Please do the driven pulley for the robot's tool rotation. It sits on the end of a Ø17 shaft, outside a 17 × 35 × 10 sealed ball bearing.

Take the bearing's outer face as zero. The shaft ends at 18 mm and has a 5 mm key, 12 long, centred at 11, and an M5 end thread for a countersunk screw with a Ø23 × 4 washer. The bearing's housing closes in to a Ø30 opening up to 2 mm; the housing turns at another speed. An HTD 5M belt, 15 wide, runs from 7 to 22 mm; its other pulley has the flanges. The ratio needs 32 teeth. A cover begins at 27 mm.

Torque is 3 N m, 7.6 at peak, at up to 3,750 rpm, dry. Clamping must hold the inner ring alone. 300 a year.

Toothed bar in HTD 5M can be bought, so nobody has to cut teeth for 300 pieces. It's sawn off, turned from both sides and broached for the key. 6061-T6 is enough: at peak the key presses with 7.6 N m / 8.5 mm = 890 N on about 14 mm², some 65 MPa.

The teeth run from 6 to 24 mm, which gives the belt 1 mm to spare on one side and 2 on the other. A Ø27 hub reaches in through the Ø30 opening and keeps 2.4 mm of metal over the keyway's corners. It ends in a Ø21 land, 1 mm high, that touches only the bearing's inner ring.

The bore is 19 mm long, 1 mm more than the shaft, so the end washer clamps the pulley and not the shaft. A Ø26 recess sinks that washer.

CAD program (FreeCAD, mm):

```python
"""J6 pulley."""

import math
import FreeCAD as App
import Part
from FreeCAD import Vector

KEYS = {16: (5, 3, 2.3), 17: (5, 3, 2.3), 35: (10, 5, 3.3), 38: (10, 5, 3.3)}  # DIN 6885: width, depth in shaft, in hub
BELT_PITCH = 5
PITCH_LINE = 0.57
GROOVE_R, GROOVE_DEPTH, GROOVE_FLARE, GROOVE_TIP_R = 1.6, 2.16, 6, 0.48
J6_TEETH = 32
SHAFT_D = 17
SHAFT_BODY_TO = 120
SHAFT_TO = 148
BEARING = (17, 35, 10)
PULLEY_WIDTH = 19
J6_PULLEY_HUB = 6
J6_PULLEY_HUB_D, J6_PULLEY_LAND = 27, (21, 1)  # the land, across and high, bears on the inner ring alone


def polar(r, angle):
    return Vector(r * math.cos(math.radians(angle)), r * math.sin(math.radians(angle)), 0)


def flipped(points):
    """The same points, mirrored about the x axis."""
    return [Vector(p.x, -p.y, 0) for p in points]


def swung(points, angle):
    turn = App.Rotation(Vector(0, 0, 1), angle)
    return [turn.multVec(p) for p in points]


BEARING_END = SHAFT_BODY_TO + BEARING[2]


def pulley_r(teeth):
    return teeth * BELT_PITCH / (2 * math.pi) - PITCH_LINE


def pulley_outline(teeth):
    """HTD 5M: a round floor, flanks that flare, and a radius at each tip."""
    r = pulley_r(teeth)
    floor, flank = Vector(r - GROOVE_DEPTH + GROOVE_R, 0, 0), polar(1, GROOVE_FLARE)
    out = polar(1, 90 + GROOVE_FLARE)
    start = floor + out * (GROOVE_R + GROOVE_TIP_R)
    along = start.dot(flank)
    tip = start + flank * (math.sqrt(along**2 - start.Length**2 + (r - GROOVE_TIP_R) ** 2) - along)
    radial = tip * (1 / tip.Length)
    middle = radial - out
    half = [
        floor + out * GROOVE_R,
        tip - out * GROOVE_TIP_R,
        tip + middle * (GROOVE_TIP_R / middle.Length),
        radial * r,
    ]
    edges = []
    for k in range(teeth):
        a = swung(flipped(half), 360 * k / teeth)
        b = swung(half, 360 * k / teeth)
        after = swung(flipped(half), 360 * (k + 1) / teeth)
        edges += [
            Part.Arc(a[3], a[2], a[1]).toShape(),
            Part.LineSegment(a[1], a[0]).toShape(),
            Part.Arc(a[0], polar(r - GROOVE_DEPTH, 360 * k / teeth), b[0]).toShape(),
            Part.LineSegment(b[0], b[1]).toShape(),
            Part.Arc(b[1], b[2], b[3]).toShape(),
            Part.Arc(b[3], polar(r, 360 * (k + 0.5) / teeth), after[3]).toShape(),
        ]
    return Part.Face(Part.Wire(edges))


J6_PULLEY_WIDTH = J6_PULLEY_HUB + PULLEY_WIDTH - 1
J6_PULLEY_BORE = SHAFT_TO + 1 - BEARING_END

# Toothed rim, hub and land
land, high = J6_PULLEY_LAND
rim = pulley_outline(J6_TEETH).extrude(Vector(0, 0, J6_PULLEY_WIDTH - J6_PULLEY_HUB))
rim.translate(Vector(0, 0, J6_PULLEY_HUB))
hub = Part.makeCylinder(J6_PULLEY_HUB_D / 2, J6_PULLEY_HUB - high, Vector(0, 0, high))
pulley = rim.fuse(hub).fuse(Part.makeCylinder(land / 2, high)).removeSplitter()

# Bore, with its lead-in and the recess above it
b = SHAFT_D / 2
pulley = pulley.cut(Part.makeCylinder(b, J6_PULLEY_WIDTH))
pulley = pulley.cut(Part.makeCone(b + 0.3, b, 0.3))
pulley = pulley.cut(Part.makeCylinder(13, J6_PULLEY_WIDTH - J6_PULLEY_BORE, Vector(0, 0, J6_PULLEY_BORE)))

# Keyway
width, _, rise = KEYS[SHAFT_D]
pulley = pulley.cut(Part.makeBox(b + rise, width, J6_PULLEY_WIDTH, Vector(0, -width / 2, 0)))

result = pulley.removeSplitter()
Part.show(result)
```
